- Platform for an optical encoder inside a motor's rear can. It sets the read head's place to the shaft, with 0.75 mm of air each side of the code disc.
- Datum: the can's rib face and the axis; plus is rearward.
- Rib: 52 mm bore, M3 threads on a 58 mm circle at 45 degrees and every 90. Can bore behind it: 64 mm.
- Two lid screws, M3, pass at 90 and 270 degrees on the same circle.
- Disc hub, 14 mm, turns through the middle.
- Read head seats at +4: pegs 2 mm at x -10 and -20, y 0; M2 screws at x -17.5, y ±8.5.
- Cover and board: four M3 screws on a 43 mm circle, at 45 degrees and every 90, reaching 4.9 mm below +4.
- Four 1 mm wires pass at radius 29, within 21 degrees of +x.
- A 12 mm cable gland is in the can before the base goes in from the rear: on +x at +19, reaching in to radius 29.5.
- Brake screw heads end at -4.
- About 90 °C. 400 a year.

Position matters more than strength. A 51.96 mm spigot, 2 mm long, centres the base in the rib, and a 4 mm flange gives the read head its height. Two reamed 2 mm holes take the head's pegs, so no one has to adjust it.

The spigot also thickens the middle to 6 mm, which gives the cover's M3 screws their full 4.9 mm of thread. It stops 2 mm short of the brake's screw heads.

The flange is 63 mm across, half a millimetre clear of the can all round. Six 3.4 mm holes pass the base and lid screws. The 15 mm bore leaves 0.5 mm round the turning hub.

On +x a notch 26 mm wide, open to the rim, lets the four wires through without threading them. It also lets the base past the cable gland, which reaches 2 mm inside the flange's rim. Its corners have a 3 mm radius for the cutter.

Spigot, bore and faces are all round, so it is turned from 6061-T6 bar, then drilled, reamed, tapped and notched.

The model, in CadQuery:

```python
"""Encoder base."""

import math
import cadquery as cq

SLIP = 0.04  # comes off a spigot that is pushed in by hand
EDGE = 0.3  # broken edge
LEAD_IN = 0.5
CLEAR = {2: 2.4, 3: 3.4, 4: 4.5, 5: 5.5}
RIB_BORE = 52
RIB_PCD = 58
BASE_D, BASE_T, BASE_SPIGOT_L, BASE_BORE, BASE_ANGLES = 63, 4, 2, 15, range(45, 360, 90)
BASE_NOTCH_X, BASE_NOTCH_W, BASE_NOTCH_R = 25, 26, 3  # the brake's wires pass here
READER_SCREWS, READER_PEGS, READER_PEG = [(-17.5, -8.5), (-17.5, 8.5)], [(-10, 0), (-20, 0)], (2, 1.5)
BOARD_PCD = 43
BOARD_ANGLES = range(45, 360, 90)
LID_ANGLES = (90, 270)


def polar(r, angle):
    return r * math.cos(math.radians(angle)), r * math.sin(math.radians(angle))


def bolt_circle(pcd, angles):
    return [polar(pcd / 2, a) for a in angles]


base = (
    cq.Workplane("XY", origin=(0, 0, -BASE_SPIGOT_L))
    .circle((RIB_BORE - SLIP) / 2)
    .extrude(BASE_SPIGOT_L + BASE_T)
    .union(cq.Workplane("XY").circle(BASE_D / 2).extrude(BASE_T))
    .faces(">Z")
    .workplane(origin=(0, 0, 0))
    .hole(BASE_BORE)
)
base = (
    base.edges(cq.selectors.RadiusNthSelector(0))
    .chamfer(EDGE)
    .edges(cq.selectors.RadiusNthSelector(-1))
    .chamfer(EDGE)
    .faces("<Z")
    .edges(cq.selectors.RadiusNthSelector(-1))
    .chamfer(LEAD_IN)
)

notch = (
    cq.Workplane("XY", origin=(BASE_NOTCH_X, 0, -BASE_SPIGOT_L))
    .box(BASE_NOTCH_W, BASE_NOTCH_W, BASE_SPIGOT_L + BASE_T, centered=(False, True, False))
    .edges("|Z")
    .fillet(BASE_NOTCH_R)
)

result = (
    base.cut(notch)
    .faces(">Z")
    .workplane(origin=(0, 0, 0))
    .pushPoints(bolt_circle(RIB_PCD, [*BASE_ANGLES, *LID_ANGLES]))
    .hole(CLEAR[3])
    .pushPoints(bolt_circle(BOARD_PCD, BOARD_ANGLES))
    .hole(3)
    .pushPoints(READER_SCREWS)
    .hole(2)
    .pushPoints(READER_PEGS)
    .hole(READER_PEG[0])
)
```
